Staff top up a floor-cleaning robot by pushing a hose or a jug's spout through a rounded opening, 135 × 33 mm, in the back of its shell, which is gently curved and leans 6 degrees. This cover keeps dust and splashes out between fillings, opens without being taken off, and lets the tank behind breathe. A housing begins 23 mm above the opening's middle; the cover meets alkaline cleaner and daylight, and 1,000 robots a year need one each.

A hinged lid would need a pin and a latch and could be left open. A slit rubber cover closes itself, and nothing on it can be lost.

EPDM stays soft in cleaner and daylight. It is compression moulded to the shell's curve, about 6 mm thick, with the slits formed in the mould. At 155 × 45 mm it overlaps the opening by 10 mm at the ends and 6 mm above and below, which is the land for the glue. Its upper edge, which tapers by 1 degree to leave the mould, stays about 1 mm under the housing.

One slit runs as a shallow arc almost the full width of the opening. A second, 26 mm long, crosses it upright in the middle. Together they make four lips that fold inward round a spout. Both slits are 3.5 mm wide, which gives the lips room to fold. Open right through, they would stand just as wide between fillings: about 540 mm², an eighth of the opening, through which dust and splashes would pass. So the mould leaves a web 1 mm thick across both slits on the tank's side, and a blade cuts it through along the middle of each, so that the lips meet. These cuts have no width, and the model doesn't show them. A spout holds them open beside it, so air leaves the tank while water goes in.

With no spout in the cover, the tank breathes through a 6 mm hole, punched where the cuts cross. The robot's dock fills the tank too, through a hose of its own. Reckoned at 20 litres a minute, the air leaves the hole's 28 mm² as a jet that narrows to about 17 mm² and so reaches about 20 m/s, which takes some 2 mbar. A 3 mm hole would take 16 times as much, nearly 40 mbar, which could bulge the tank's flat walls. The 6 mm hole is 1/150 of the opening, and a few drops can still pass it. The cover stops splashes, not a jet.

The part in build123d (millimetres):

```python
"""Filler flap, in its place on the robot.

X points to the robot's right, y forward and z up, from the floor under the middle of the drive axle.
The opening's middle is at x = 0, z = 894.
"""

import math
from functools import cache
from build123d import *
from build123d.topology import SkipClean

WALL = 4
BOND = 0.15  # bond line under covers
LEAN = math.tan(math.radians(1))  # draft of the flanks
WAIST = 105  # y at which the oval of the back runs into the flank
BACK = [  # z, half width, y of the back, fullness of the oval
    (30, 315, -238, 2.15), (200, 314, -238, 2.15), (400, 309.5, -234, 2.15), (600, 299, -223, 2.05),
    (700, 291.5, -213, 2.0), (800, 280.5, -201, 2.0), (870, 270, -192, 2.15), (950, 255, -183, 2.65), (1040, 236, -172, 3.05)]
LAP = WALL + 0.3  # the face of the shell round the opening lies this far inside the surface that BACK gives
FLAP, FLAP_Z = (155, 45), 894
WEB, VENT = 1, 6  # the web across the slits, which a blade cuts through (not drawn), and the hole punched where the cuts cross
CUT, KEEP = Mode.SUBTRACT, Mode.INTERSECT


def outline(points):
    """A face through corners (u, v) or (u, v, radius)."""
    face = Face(Wire.make_polygon([p[:2] for p in points]))
    for u, v, radius in (p for p in points if len(p) > 2):
        face = face.fillet_2d(radius, [min(face.vertices(), key=lambda c: math.hypot(c.X - u, c.Y - v))])
    return face if face.normal_at().Z > 0 else -face


def prism(face, plane, start, end, draft=0):
    """A face drawn on plane, extruded from start to end along the plane's normal; with draft it narrows toward end."""
    base, way = plane.offset(start) * face, plane.z_dir * (end - start)
    if not draft:
        return Solid.extrude(base, way)
    inset = abs(end - start) * math.tan(math.radians(draft))
    return Solid.make_loft([base.outer_wire(), plane.offset(end) * face.outer_wire().offset_2d(-inset, kind=Kind.INTERSECTION)], ruled=True)


def rounded(width, height, radius, u=0, v=0):
    return outline([(u + a * width / 2, v + b * height / 2, radius) for a, b in ((-1, -1), (1, -1), (1, 1), (-1, 1))])


def smooth(rows, z):
    """The values of a table at z, on a smooth curve through its rows."""
    k = max(0, min(sum(row[0] <= z for row in rows) - 1, len(rows) - 2))
    before, a, b, after = rows[max(k - 1, 0)], rows[k], rows[k + 1], rows[min(k + 2, len(rows) - 1)]
    h = b[0] - a[0]
    t = (z - a[0]) / h
    return [(1 + 2 * t) * (1 - t) ** 2 * a[i] + t * t * (3 - 2 * t) * b[i]
            + h * t * (1 - t) * ((1 - t) * (b[i] - before[i]) / (b[0] - before[0]) - t * (after[i] - a[i]) / (after[0] - a[0]))
            for i in range(1, len(a))]


def oval(a, b, fullness, angle):
    s, c = math.sin(math.radians(angle)), math.cos(math.radians(angle))
    r = (abs(s) ** fullness + abs(c) ** fullness) ** (-1 / fullness)
    return a * r * s, b * r * c


def bow(half):
    """A closed section: a curve through the points of its right half and their mirror images, and its chord."""
    points = [Vector(-p.X, p.Y, p.Z) for p in half[:0:-1]] + half
    return Wire([Edge.make_spline(points, parameters=list(range(len(points)))), Edge.make_line(points[-1], points[0])])


QUARTER, STATIONS = 12, 17  # stations round a quarter oval, and with those on the straight flank


def back_point(k, z, inset=0, proud=0, fuller=0, wider=0):
    a, y, n = smooth(BACK, z)
    if k > QUARTER:
        run = (k - QUARTER) * 47
        return Vector(a + wider - inset + LEAN * run, WAIST + run, z)
    x, depth = oval(a + wider - inset, WAIST - y + proud - inset, n + fuller, 90 * k / QUARTER)
    return Vector(x * (1 - LEAN * depth / a), WAIST - depth, z)


@cache
def plain_back(inset, low=560, high=1040, proud=0):
    heights = [low + (high - low) * i / 12 for i in range(13)]
    return Solid.make_loft([bow([back_point(k, z, inset, proud) for k in range(STATIONS)]) for z in heights])


def shelled(outer, room, side=None):
    """A moulding: its outer body less its room, as far as its parting."""
    with SkipClean(), BuildPart() as moulding:
        add(outer)
        add(room, mode=CUT)
        if side:
            add(side, mode=KEEP)
    return moulding.part


BEHIND = Plane.XZ  # its normal points aft


def flap_forms():
    with BuildPart() as outer:
        add(plain_back(LAP - 6, 840, 950))
        add(prism(rounded(*FLAP, FLAP[1] / 2 - 0.5, 0, FLAP_Z), BEHIND, 165, 205, 1), mode=KEEP)
        with BuildSketch(BEHIND.offset(160)):
            SlotArc(Edge.make_three_point_arc((-64, FLAP_Z - 4), (0, FLAP_Z + 2), (64, FLAP_Z - 4)), 3.5)
            with Locations((0, FLAP_Z + 2)):
                SlotOverall(26, 3.5, rotation=90)
        slits = extrude(amount=50, mode=Mode.PRIVATE)
        add(slits - plain_back(LAP - BOND - WEB, 830, 960), mode=CUT)  # they stop short of the tank's side
        with BuildSketch(BEHIND.offset(160)):
            with Locations((0, FLAP_Z + 2)):
                Circle(VENT / 2)
        extrude(amount=50, mode=CUT)
    return outer.part, plain_back(LAP - BOND, 830, 960), None


result = shelled(*flap_forms())
```
